Two removable 5 mm partition sheets, one above the other, divide the wet side of a bench instrument from its electrics, and each side wall of the PP housing needs an upright to screw them to. Measured from the wall's inner face, the sheets end at 20 mm and their M4 × 14 screws sit at 32 mm, at 345, 515, 545 and 580 mm above the bench; a steel rail's flange, flat against the lower sheet's front, ends 46 mm from the wall and must stay clear. The upper sheet comes off at every pump repair, splashes of water and solvent are possible, and 240 are needed a year, for left and right walls alike.

The screws leave 14 − 5 = 9 mm for thread, so I take 10 mm PP plate and tap M4 right through it. PP also welds directly to the housing wall.

The strip is 44 mm wide. That carries the screws 32 mm out from the wall, with 12 mm of material beyond them, and stays 2 mm clear of the rail. Its 280 mm height covers all four screws, with at least 20 mm beyond the outermost, and gives a long weld along the wall.

Because the holes go through and the strip has no other features, turning it round makes the opposite hand. One routed outline and one tapping jig therefore serve both walls.

The model, in build123d:

```python
"""Wall strip, as it stands at the right wall seen from the front: x runs toward the wall, y up.

The origin is the middle of the face that meets the sheets, 22 mm from the wall and 460 mm above the bench.
STRIP_X and STRIP_SCREW_X are measured from the middle of the housing.
"""

from build123d import *

M4 = (4, 0.7)
WIDTH = 800
PLATE = 10
HOOD_T = 8
STRIP_W, STRIP_H, STRIP_Z, STRIP_SCREW_X, WALL_SCREW_Z, GUARD_SCREW_Z = 44, 280, 460, 360, (345, 515), (545, 580)
STRIP_X = WIDTH / 2 - HOOD_T - STRIP_W / 2
STRIP_HOLES = [(STRIP_SCREW_X - STRIP_X, z - STRIP_Z) for z in WALL_SCREW_Z + GUARD_SCREW_Z]
UP, DOWN = (Align.CENTER, Align.CENTER, Align.MIN), (Align.CENTER, Align.CENTER, Align.MAX)


def bore(d, depth):
    """A flat-bottomed hole, down from the present locations."""
    Cylinder(d / 2, depth, align=DOWN, mode=Mode.SUBTRACT)


with BuildPart() as strip:
    Box(STRIP_W, STRIP_H, PLATE, align=UP)
    with Locations([(x, y, PLATE) for x, y in STRIP_HOLES]):
        bore(M4[0], PLATE)

result = strip.part
```
